- Soft foot on the end of a drone's landing skid; four of them carry the whole machine on the ground.
- The skid is an 18 mm aluminium tube, level. Datum: the skid's middle, measured along it.
- The tube ends at 252 mm, and an 18 mm end plug brings it to 255.
- A pipe joint, 24 mm in diameter, is clamped on the tube as far out as 82 mm. It must not strike the ground in a firm landing.
- Worst landing: 221 N on each foot.
- Mud, stubble, wet concrete and fertiliser. It wears, and users replace it themselves.
- 1,200 a year.

The foot has to keep the pipe joint, 12 mm in radius, off the ground while it squashes. An outside diameter of 34 mm puts the skid's axis 17 mm up, so the foam can give 5 mm before the joint touches. Spread over 155 mm of length and a contact strip perhaps 17 mm wide, 221 N is about 0.08 MPa; the foam's density is to be chosen so that this stays within the 5 mm.

It runs from 100 to 255 mm: clear of the joint, and flush with the end plug.

A 17 mm bore on an 18 mm tube grips by its own stretch. There is no glue or clip, so a worn sleeve pulls off by hand. With a constant section and no other features, it is simply cut to length from extruded foam tube, and needs no mould.

The part in FreeCAD (millimetres):

```python
"""Skid sleeve. z runs outward along the skid; z = 0 is the sleeve's inner end, 100 mm from the skid's middle."""

import FreeCAD as App
import Part
from FreeCAD import Vector

FOAM_D = 34
FOAM_BORE = 17
FOAM_FROM = 100
FOAM_TO = 255

length = FOAM_TO - FOAM_FROM

tube = Part.makeCylinder(FOAM_D / 2, length)
tube = tube.cut(Part.makeCylinder(FOAM_BORE / 2, length))

result = tube
Part.show(result)
```
